Rear half and terminal block of a DIN rail meter, 50,000 a year. Millimetres: x across, y up from the rail's centre, z from the back.

- Rail: 35 high, lips 1 thick, face at z 5.
- Sprung latch below: body 11 wide, wings 16.2, head 21; travel 2.5; 3 mm spring from y −36.
- Front case: 125 x 88, joint z 40; screws 2.9 at (0, ±31.2), 2.2 at (±57.4, ±38).
- Four bars 9 x 3.5 x 76, x ±15.6 and ±46.9, backs at z 22.5. Rings 26 x 15 at y 0 on the left three.
- Clamps 13.6 wide at y ±35, resting at z 12.1; wires of 35 mm² rigid or 25 mm² flexible, up to 8 mm across the bare end, at z 18.5.
- Circuit board on z 40; 2.9 screws at (31.25, 17), (−31.25, −14.5).
- Signal terminals 4 x 12.5, x 26.1 and 36.4, y 35.3, seated at z 26; wires at z 28.6, spare ports alike.

Live at 380 V, 100 A; 960 °C glow wire.

Live metal rests directly on this part, so it is flame-retardant polycarbonate. Injection moulding forms the many seats in one shot. The tool parts at the joint; slides make the cable faces, rail hooks and latch guide.

Outer walls are 2 mm with 0.5 degree draft. Screw bosses are 7 mm across and cored 4.2 mm from behind, so that they do not sink.

Each clamp has a pocket between 1.7 mm dividers, which stop it turning with its screw. Two ribs stop it when open. The entry tunnels run in to y 38.1, which keeps the clamp and bar metal that faces the entries almost 6 mm behind their mouths. The wire's bare end is live too: with 1.2 mm of insulation the largest wires are about 10 mm across, so the insulation stops at the 8 mm mouth. They must be stripped 14 mm, so that it butts against the face and no copper shows. Walls between the bars give each pole its own chamber, and curved cradles locate the rings.

Two hooks, each 18 mm long, reach about 2.5 mm behind the rail's upper lip at their tips. These are bevelled, so the 1.2 mm slot for the 1 mm lip overlaps it by only about 1 mm. The recess's lower mouth is chamfered so that the meter can swing on.

CAD program (CadQuery, mm):

```python
"""Base."""

import math

import cadquery as cq

MIDDLE = [(0, 0)]
WIDTH = 125
HEIGHT = 88
CORNER_R = 1.2
WALL, SKIN, RIB, DRAFT, PLAY = 2, 1.5, 1.3, 0.5, 0.2
SEAM_Z = 40
LIP, LIP_Z = 1, SEAM_Z + 1.5
CASE_SCREWS = [(0, 31.2), (0, -31.2)]  # these hold the front case
BOSS_D = 7
BOSS_CORE_D = 4.2
PILOT_D = 2.4
PILOT_L = 9.5
PARTITION_Y, PARTITION_T, DIVIDER_X, CHAMBER_Z = 28, 1.7, 7.7, 35
RAIL_Y, RAIL_Z, RAIL_SLOT = 35.3 / 2, 5, 1.2
HOOK_REACH, MOUTH_Y = 2.6, -21
HOOK_X = 44
LATCH_W = 11
WING_W = 16.2
HEAD_W = 21
HEAD_Y = -21
LATCH_TRAVEL = 2.5
SPRING_D = 3
SPRING_Y = -36
POLE_PITCH = WIDTH / 4
POLES = [(i - 1.5) * POLE_PITCH for i in range(4)]
ENTRY_W, ENTRY_H, ENTRY_Z = 8, 8, 18.5  # for 35 mm2 rigid or 25 mm2 flexible wire, IEC 60999-1
BLIND_H, BLIND_Z, BLIND_DEPTH = 3.6, 34.5, 0.3
PORT_OFFSET = 10.5
PORT_Y = 38
PORT_Z = 28.6
PORT_ENTRY = 2.8
PORTS = [x + s * PORT_OFFSET for x in POLES for s in (-1, 1)]
BAR_W = 9
BAR_T = 3.5
BAR_BACK = ENTRY_Z + ENTRY_H / 2
BAR_Z = BAR_BACK + BAR_T / 2
TUNNEL_W, TUNNEL_Y, TUNNEL_Z = 11, 38.1, BAR_BACK + 1.2
CAGE_T = 1.8
GUARD_L = 8
GUARD_T = 0.6
CAGE_Z = BAR_BACK - ENTRY_H - CAGE_T
SENSOR_D = 26
SENSOR_L = 15
CRADLE_Z = 15
BLOCK_W = 4
BLOCK_Y = 35.3
BLOCK_Z = 26
CORNERS = [(x, s * PORT_Y) for s in (1, -1) for x in (PORTS[0], PORTS[-1])]  # screws at the front case's corners
CORNER_PILOT_D = 1.8
CORNER_PILOT_Z = 33.2
GUIDE_H = 6.8
BOARD_SCREWS = [(POLE_PITCH, 17), (-POLE_PITCH, -14.5)]
PASS_W = 4
PASS_Z = 36


def plan(places, w, h=None, r=0):
    """Rectangles w x h, or circles w across."""
    sketch = cq.Sketch().push(places)
    if h is None:
        return sketch.circle(w / 2).reset()
    sketch = sketch.rect(w, h).reset()
    return sketch.vertices().fillet(r).reset() if r else sketch


def boss(z0, z1, places, w, h=None, r=0):
    """Extrudes a plan from z0 to z1, narrowing by its draft on the way."""
    up = 1 if z1 > z0 else -1
    plane = cq.Plane(origin=(0, 0, z0), xDir=(1, 0, 0), normal=(0, 0, up))
    # y runs the other way on a plane that faces down
    outline = plan([(x, up * y) for x, y in places], w, h, r)
    return cq.Workplane(plane).placeSketch(outline).extrude(abs(z1 - z0), taper=DRAFT)


def across(points, length):
    """Extrudes a (y, z) profile along x, centred on the middle."""
    return cq.Workplane("YZ", origin=(-length / 2, 0, 0)).polyline(points).close().extrude(length)


def rows(xs, y):
    """Places in an upper and a lower row."""
    return [(x, s * y) for s in (1, -1) for x in xs]


def beside(offset, y):
    """Places at both sides of each terminal."""
    return rows([x + s * offset for x in POLES for s in (1, -1)], y)


def base_room():
    """The inside of the base, before its ribs and bosses."""
    return (
        boss(LIP_Z, WALL, MIDDLE, WIDTH - 2 * WALL, HEIGHT - 2 * WALL, 1)
        .faces("<Z").edges().fillet(0.6)
        .cut(boss(0, RAIL_Z + WALL, MIDDLE, WIDTH, 2 * (RAIL_Y + WALL)))
        .cut(across([(MOUTH_Y - 2.7, 0), (-RAIL_Y, 0), (-RAIL_Y, RAIL_Z + WALL - PLAY)], WIDTH))
        .cut(boss(0, RAIL_Z + WALL, [(0, -HEIGHT / 4)], WING_W + 2 * (WALL + 2 * PLAY), HEIGHT / 2))
        .cut(boss(0, RAIL_Z + WALL, [(0, HEAD_Y)], HEAD_W + 2 * WALL, 2 * (LATCH_TRAVEL + WALL)))
        # Pillars for the entry tunnels and the corner screws
        .cut(boss(0, BAR_BACK - ENTRY_H, rows(POLES, HEIGHT / 2), 2 * DIVIDER_X, HEIGHT - 2 * TUNNEL_Y))
        .cut(boss(0, TUNNEL_Z, rows(POLES, HEIGHT / 2), TUNNEL_W, HEIGHT - 2 * TUNNEL_Y))
        .cut(boss(0, LIP_Z, rows((WIDTH / 2, -WIDTH / 2), HEIGHT / 2),
                  WIDTH - 2 * (POLES[3] + DIVIDER_X), HEIGHT - 2 * PORT_Y + GUIDE_H))
    )


def base_cores():
    """The hollows of the pillars, open to the back."""
    xs, top = (PORTS[0] - 0.4, PORTS[-1] + 0.4), CORNER_PILOT_Z - SKIN
    return (
        boss(0, CAGE_Z, rows(POLES, TUNNEL_Y + SKIN + 1), TUNNEL_W, 2)
        .union(boss(0, top, rows(xs, PORT_Y + 1), 5, 6))
        .union(boss(top, SEAM_Z - SKIN, rows(xs, PORT_Y + 3), 4.4, 1.4))
    )


def latch_guide():
    """The two grooves in which the latch's wings run."""
    return (
        cq.Workplane("ZX", origin=(0, -HEIGHT / 2 - 1, 0))
        .pushPoints([((WALL + RAIL_Z) / 2, s * (WING_W / 2 + 2 * PLAY - 2)) for s in (1, -1)])
        .rect(RAIL_Z - WALL, 4)
        .extrude(HEIGHT / 2 + HEAD_Y, taper=DRAFT)
    )


def base_entries():
    """Wire entries, port entries and blind entries, top and bottom."""
    entries = cq.Workplane()
    depth = HEIGHT / 2 - TUNNEL_Y
    flare = 2 * depth * math.tan(math.radians(DRAFT))
    for side in (1, -1):
        y = side * HEIGHT / 2
        wires = (
            cq.Workplane(cq.Plane(origin=(0, y, ENTRY_Z), xDir=(1, 0, 0), normal=(0, -side, 0)))
            .pushPoints([(x, 0) for x in POLES])
            .rect(ENTRY_W + flare, ENTRY_H + flare)
            .extrude(depth, taper=DRAFT)
        )
        ports = (
            cq.Workplane(origin=(0, y, PORT_Z))
            .pushPoints([(x, 0) for x in PORTS])
            .box(PORT_ENTRY, 2 * WALL + 1, PORT_ENTRY)
        )
        blinds = (
            cq.Workplane(origin=(0, y, BLIND_Z))
            .pushPoints([(x, 0) for x in POLES])
            .box(ENTRY_W, 2 * BLIND_DEPTH, BLIND_H)
        )
        entries = entries.union(wires).union(ports).union(blinds)
    return entries


room = base_room()
base = (
    boss(SEAM_Z, 0, MIDDLE, WIDTH, HEIGHT, CORNER_R)
    .faces("<Z").edges().fillet(0.6)
    .union(boss(SEAM_Z, LIP_Z, MIDDLE, WIDTH - 2 * LIP - PLAY, HEIGHT - 2 * LIP - PLAY, 0.5))
    .cut(room)
)

# Terminal pockets with cage stops and slots for the conductors
bay = HEIGHT / 2 - PARTITION_Y - 1
base = (
    base.union(boss(WALL, SEAM_Z, rows([0], PARTITION_Y), WIDTH - WALL, PARTITION_T))
    .union(boss(WALL, LIP_Z, beside(DIVIDER_X, BLOCK_Y), PARTITION_T, bay))
    .union(boss(WALL, CAGE_Z - GUARD_T, beside(2, PARTITION_Y + GUARD_L / 2), SKIN, GUARD_L))
    .cut(boss(SEAM_Z, BAR_BACK, rows(POLES, PARTITION_Y), BAR_W + 3 * PLAY, 4))
)

# Walls that give each pole a chamber of its own
chambers = boss(WALL, CHAMBER_Z, [(x + POLE_PITCH / 2, 0) for x in POLES[:3]], PARTITION_T, 2 * PARTITION_Y)
base = base.union(chambers.intersect(room))

# Seats of the pulse terminals and the notch for their lead
seats = [(POLE_PITCH, BLOCK_Y + s * 2.4) for s in (1, -1)]
base = (
    base.union(boss(WALL, BLOCK_Z, seats, POLE_PITCH - 2 * DIVIDER_X, SKIN))
    .union(boss(WALL, PORT_Z + 1, seats, POLE_PITCH - 2 * PORT_OFFSET - BLOCK_W, SKIN))
    .cut(boss(SEAM_Z, PASS_Z, [(POLE_PITCH, PARTITION_Y)], PASS_W, 4))
)

# Cradles of the current transformers
sensors = (
    cq.Workplane("XZ", origin=(0, 0, BAR_Z))
    .pushPoints([(x, 0) for x in POLES[:3]])
    .cylinder(SENSOR_L + 3 * PLAY, SENSOR_D / 2 + 0.05)
)
base = (
    base.union(boss(RAIL_Z + WALL, CRADLE_Z, rows(POLES[:3], SENSOR_L / 4), 21, RIB))
    .union(boss(RAIL_Z + WALL, CRADLE_Z - 1, [(x, 0) for x in POLES[:3]], RIB, SENSOR_L + 4))
    .cut(sensors)
)

# Board rests, and screw bosses cored from behind
rests = rows([POLES[0] - DIVIDER_X, POLES[3] + DIVIDER_X], PARTITION_Y - 4.5)
screws = CASE_SCREWS + BOARD_SCREWS
base = (
    base.union(boss(WALL, SEAM_Z, rests, PARTITION_T, 9))
    .union(boss(WALL, SEAM_Z, screws, BOSS_D))
    .cut(boss(0, SEAM_Z - PILOT_L - WALL, screws, BOSS_CORE_D))
    .cut(boss(SEAM_Z, SEAM_Z - PILOT_L, screws, PILOT_D))
    .cut(boss(LIP_Z, CORNER_PILOT_Z, CORNERS, CORNER_PILOT_D))
    .cut(base_cores())
)

# Rail recess with two fixed hooks; its lower mouth is chamfered so that the meter swings on
tip, throat = RAIL_Y - HOOK_REACH, RAIL_Z - RAIL_SLOT
hook = (
    cq.Workplane("YZ", origin=(HOOK_X, 0, 0))
    .polyline([(tip, 0), (RAIL_Y + 1, 0), (RAIL_Y + 1, throat), (RAIL_Y - 1.2, throat), (tip, 1.4)])
    .close()
    .extrude(WIDTH / 2 - HOOK_X - 0.5, taper=DRAFT)
)
base = (
    base.cut(boss(0, RAIL_Z, MIDDLE, WIDTH + 2, 2 * RAIL_Y + 0.1))
    .cut(across([(MOUTH_Y, 0), (-RAIL_Y, 0), (-RAIL_Y, throat)], WIDTH))
    .union(hook)
    .union(hook.mirror("YZ"))
)

# Latch channel and spring seat
base = (
    base.cut(boss(0, RAIL_Z, [(0, -HEIGHT / 4)], LATCH_W + 3 * PLAY, HEIGHT / 2))
    .cut(boss(0, RAIL_Z, [(0, (HEAD_Y - LATCH_TRAVEL) / 2)], HEAD_W + 3 * PLAY, LATCH_TRAVEL - HEAD_Y))
    .cut(latch_guide())
    .union(boss(RAIL_Z, WALL, [(0, SPRING_Y - WALL / 2)], SPRING_D - PLAY, WALL))
    .cut(base_entries())
)

result = base
```
